We need the black guard that fills two vent openings in the zinc front of a 2U server bezel. It is fitted from behind. Datum: centre of the bezel, at its rear plane; x across, y along, z forward, in mm.

- Openings: inner edges at x ±21 as far as y ±168, then flaring outward at 18.5° to end at y ±210.5. They run out through the sides.
- Outer form to continue: z 26 at x ±19, sloping to z 11 at x ±43.3; sides at ±43.5. The zinc under it is 2 mm thick along z, and from y ±168 its top falls to z 12 at y ±241.
- Behind the band: two ribs at x ±18.5, with toes at z 9.5. Eight 6 mm bosses end at z 13.5, at x ±9.5, y ±55.5 and ±147.5. They take 2.9 mm screws with 9 mm washer heads.

No opening may pass a 25 mm ball, but a fifth of the 482 x 87 front must be open. A finger may pull with 50 N. Storage is at -20 to 60 °C; UL 94 V-0 applies. Yearly need: 50,000.

One PC-ABS V0 moulding serves both openings, joined by a 2 mm channel that lies on the band's ribs. Four hollow ribs a side, 10 mm wide, stand in line with the bosses. They leave about 23% of the front open, and the gap between a rail and the window's inner edge is about 19 mm.

The plastic outgrows the zinc by about 0.25 mm at the outer bosses over 40 K. So the bosses pass through slots, 7.3 mm long there, and the screw heads bottom on zinc instead of squeezing the frame. The ends have 0.6 mm of room.

Gussets stiffen the ribs and a keel runs under each flared border. The sprue feeds the middle of the channel, and its stub is drilled out.

The outer rails are 4 mm thick, though thinner ones would leave more room for air. At 1.8 mm about 27% of the front would be open, but a sideways 20 N at mid span would already put about 78 MPa into them and 50 N about 195, and PC-ABS yields at about 55. At 4 mm, 50 N x 101 mm / 8 on a section modulus of 16 mm³ is about 39 MPa.

The part in build123d (millimetres):

```python
"""Vent frame. Here z counts from 9 mm behind the bezel's rear plane, which so lies at RIM_Z."""

from functools import cache
from math import atan2, radians, tan
from build123d import *

LENGTH, HEIGHT = 482, 87
RIM_Z, EAVE_Z, END_Z, TOP_Z = 9, 20, 21, 35
BAND_X, CREASE_Y = 19, 168  # the flat top ends here
RIDGE_R, CREASE_R, EAVE_R, END_R = 3, 70, 1.5, 0.5
DRAFT, CORE_DRAFT, PLAY = 1, 1.5, 0.2
END_Y, SIDE_X = LENGTH / 2, HEIGHT / 2
TILT = atan2(TOP_Z - END_Z, END_Y - CREASE_Y)  # of the end slopes
SIDE_WALL, END_EDGE = 1.6, 1.1
WALL = 2
VENT_X, VENT_Y, VENT_R, FLARE, FLARE_R = 21, 210.5, 6, 18.5, 35
ROOT_R = 0.5
BOSS_D = 6
BOSS_Z = 22.5
BORDER, DEPTH, RAIL, RAIL_Z, RAIL_R, EDGE_R = 4, 3.7, 4, 15, 3.5, 0.7
RIB_YS, RIB_W, WINDOW_R = (-147.5, -55.5, 55.5, 147.5), 10, 2
SEAM, END_GAP = 0.3, 0.6  # to the faceplate: the frame grows more with heat
RIB_LIP, RIB_SKIN = 1.6, 2.6  # the ribs are hollow behind
GUSSET, GUSSET_T, GUSSET_Y = [(21, 31), (21, 21), (42.5, 16), (42.5, 19)], 1.3, 4.1  # under each rib's +y lip
KEEL, KEEL_X = [(0, 30), (0, 22), (40, 18), (40, 22.3)], VENT_X + 1.7  # under each flared border, as (along it, z)
FIN = [(-22, 31), (-22.5, 10.5), (-39, 10.5), (-42.5, 14), (-42.5, 19)]
FIN_T = 1.8  # the keels are as thick
TRAY_X, TRAY_Y, TRAY_Z, TRAY_WALL, WEB_X, SPRUE_HOLE = 20.5, 192, 18.5, 2, 32, 6
FRAME_SCREWS = [(x, y) for y in RIB_YS for x in (-9.5, 9.5)]  # one at the root of each rib
CUP_D = 15.4
BOSS_HOLE = BOSS_D + 0.3


def mirrored(half):
    return [*half, *((-x, *rest) for x, *rest in reversed(half))]


def lean(height, angle=DRAFT):
    return height * tan(radians(angle))


def outline(corners):
    """A face from corners (x, y) or (x, y, radius)."""
    points = [c[:2] for c in corners]
    area = sum(a[0] * b[1] - a[1] * b[0] for a, b in zip(points, points[1:] + points[:1]))
    with BuildSketch() as s:
        Polygon(points if area > 0 else points[::-1])
        for x, y, r in (c for c in corners if len(c) > 2):
            fillet(s.vertices().sort_by_distance((x, y, 0))[0], r)
    return s.sketch


def rib(plane, corners, root, draft=CORE_DRAFT):
    """An upright rib of that outline, which thins downward from its root."""
    top, low = max(c[1] for c in corners) + 1, min(c[1] for c in corners) - 1
    with BuildPart() as p:
        extrude(outline(corners), amount=root, both=True)
        with BuildSketch(Plane.ZY):
            add(outline(mirrored([(root / 2 - lean(top - low, draft), low), (root / 2, top)])))
        extrude(amount=LENGTH, both=True, mode=Mode.INTERSECT)
    return plane * p.part


@cache
def roof(drop=0, side=0):
    """The outer form; or the room that lies so far under its faces and inside its side walls, open at the ends."""
    x, eave = SIDE_X - side, EAVE_Z - drop + side * (TOP_Z - EAVE_Z) / (SIDE_X - BAND_X)
    across = [(x, RIM_Z), (x - lean(eave - RIM_Z, CORE_DRAFT if drop else DRAFT), eave, EAVE_R), (BAND_X, TOP_Z - drop)]
    edge = END_Z - min(drop, END_EDGE)
    along = [(END_Y, RIM_Z), (END_Y - lean(edge - RIM_Z), edge), (CREASE_Y, TOP_Z - drop, CREASE_R)]
    if drop > END_EDGE:  # the wall thins toward the ends
        along.insert(2, (END_Y - (drop - END_EDGE) / tan(TILT), edge))
    with BuildPart() as p:
        with BuildSketch(Plane.XZ):
            add(outline(mirrored(across)))
        extrude(amount=LENGTH, both=True)
        with BuildSketch(Plane.YZ):
            add(outline(mirrored(along)))
        extrude(amount=HEIGHT, both=True, mode=Mode.INTERSECT)
        if not drop:
            fillet([e for e in p.edges() if e.center().Z > END_Z + 1 and abs(e.center().X) > 1], RIDGE_R)
            fillet([e for e in p.edges() if abs(e.center().Y) > END_Y - 1 and e.center().Z > RIM_Z + 1], END_R)
    return p.part


def flared_end(inset, short, corner):
    """The edge of a vent's flared end, so far inside the faceplate's edge and so far short of its end."""
    x, y, knee = VENT_X + inset, VENT_Y - short, CREASE_Y - lean(inset, FLARE / 2)
    return [(x, knee, FLARE_R - inset), (x + lean(y - knee, FLARE), y, corner), (HEIGHT, y)]


def vent_plan(inset, short):
    end = flared_end(inset, short, VENT_R - inset)
    return outline(end + [(x, -y, *r) for x, y, *r in reversed(end)])


def vents(inset=0, short=0):
    """The two cut-outs of the faceplate, which the vent frame fills from behind."""
    with BuildPart() as p:
        with BuildSketch(Plane.XY.offset(RIM_Z)):
            add(vent_plan(inset, short))
        extrude(amount=TOP_Z, taper=DRAFT)
        mirror(about=Plane.YZ)
    return p.part


def windows():
    """Five openings a side, cut down to the rail."""
    x, z = VENT_X + BORDER, RAIL_Z + RAIL_R
    bays = [(a + RIB_W / 2, b - RIB_W / 2) for a, b in zip(RIB_YS, RIB_YS[1:])]
    last = RIB_YS[-1] + RIB_W / 2
    end = flared_end(BORDER, BORDER, WINDOW_R) + [(HEIGHT, last), (x, last, WINDOW_R)]
    plans = [[(x, a, WINDOW_R), (HEIGHT, a), (HEIGHT, b), (x, b, WINDOW_R)] for a, b in bays] + [end, [(u, -v, *r) for u, v, *r in end]]
    with BuildPart() as p:
        for plan in plans:
            with BuildSketch(Plane.XY.offset(z)):
                add(outline(plan))
            extrude(amount=TOP_Z - z, taper=-DRAFT)
            a, b = min(c[1] for c in plan), max(c[1] for c in plan)
            with BuildSketch(Plane((SIDE_X - RAIL - 0.5, (a + b) / 2, z), (0, 1, 0), (1, 0, 0))):  # from behind the rail, whose inner face leans
                SlotOverall(b - a, 2 * RAIL_R)
            extrude(amount=2 * BORDER)
        mirror(about=Plane.YZ)
    return p.part


def tray(grow=0):
    """The channel under the band that ties the two sides together, with a cup for each screw."""
    z = TRAY_Z - grow
    with BuildPart() as p:
        with BuildSketch(Plane.XZ):
            add(outline(mirrored([(TRAY_X + grow, z, 1 + grow), (TRAY_X + grow + lean(TOP_Z - z), TOP_Z)])))
        extrude(amount=VENT_Y, both=True)
        with BuildSketch(Plane.XY.offset(z)):
            with Locations(FRAME_SCREWS):
                Circle(CUP_D / 2 - grow)
        extrude(amount=BOSS_Z + TRAY_WALL - TRAY_Z, taper=2 * DRAFT, mode=Mode.SUBTRACT)
        fillet(p.edges(Select.LAST).filter_by(GeomType.CIRCLE), ROOT_R)
    return p.part


@cache
def frame_back():
    """The room behind the vent frame, with the hollows of its ribs."""
    with BuildPart() as p:
        with BuildSketch():
            with Locations([(x * (VENT_X + BORDER + SIDE_X - RAIL) / 2, y) for x in (-1, 1) for y in RIB_YS]):
                RectangleRounded(SIDE_X - VENT_X - BORDER - 2 * RAIL, RIB_W - 2 * RIB_LIP, 1)
        extrude(amount=TOP_Z)
        add(roof(RIB_SKIN, RAIL), mode=Mode.INTERSECT)
        add(roof(DEPTH, RAIL))
        add(tray(TRAY_WALL), mode=Mode.SUBTRACT)
        fillet([e for e in p.edges(Select.NEW) if e.center().Z > EAVE_Z], ROOT_R)
    return p.part


drilled = True

with BuildPart() as p:
    with BuildSketch(Plane.XY.offset(RIM_Z)):
        Rectangle(2 * WEB_X, 2 * TRAY_Y)
    extrude(amount=TOP_Z, taper=DRAFT)
    add(roof(WALL + PLAY, SIDE_WALL), mode=Mode.INTERSECT)
    add(roof() & vents(SEAM, END_GAP))
    add([frame_back(), tray()], mode=Mode.SUBTRACT)
    add(windows(), mode=Mode.SUBTRACT)
    skin = roof().shell()
    fillet([e for e in p.edges(Select.NEW) if skin.distance_to(e @ 0.5) < 0.001], EDGE_R)
    add(rib(Plane.XZ.offset(RIB_W / 2 - RIB_LIP - RIB_YS[0]), FIN, FIN_T, DRAFT / 2))
    add([rib(Plane.XZ.offset(-y - GUSSET_Y), [(side * x, z) for x, z in GUSSET], GUSSET_T, DRAFT / 2) for y in RIB_YS for side in (-1, 1)])
    keels = [Pos(side * KEEL_X, CREASE_Y) * Rot(Z=-side * FLARE) * rib(Plane.YZ, KEEL, FIN_T, DRAFT / 2) for side in (-1, 1)]
    add([Rot(Z=turn) * keel for turn in (0, 180) for keel in keels])
    # The bosses pass through these slots and take the screws' squeeze: the frame is located across, and free to grow with heat
    with BuildSketch(Plane.XY.offset(BOSS_Z)):
        for x, y in FRAME_SCREWS:
            with Locations((x, y)):
                SlotOverall(BOSS_HOLE + abs(y) / 150, BOSS_HOLE, rotation=90)
    extrude(amount=TRAY_WALL, taper=-DRAFT, mode=Mode.SUBTRACT)
    if drilled:  # where the sprue stood
        Hole(SPRUE_HOLE / 2)

result = p.part
```
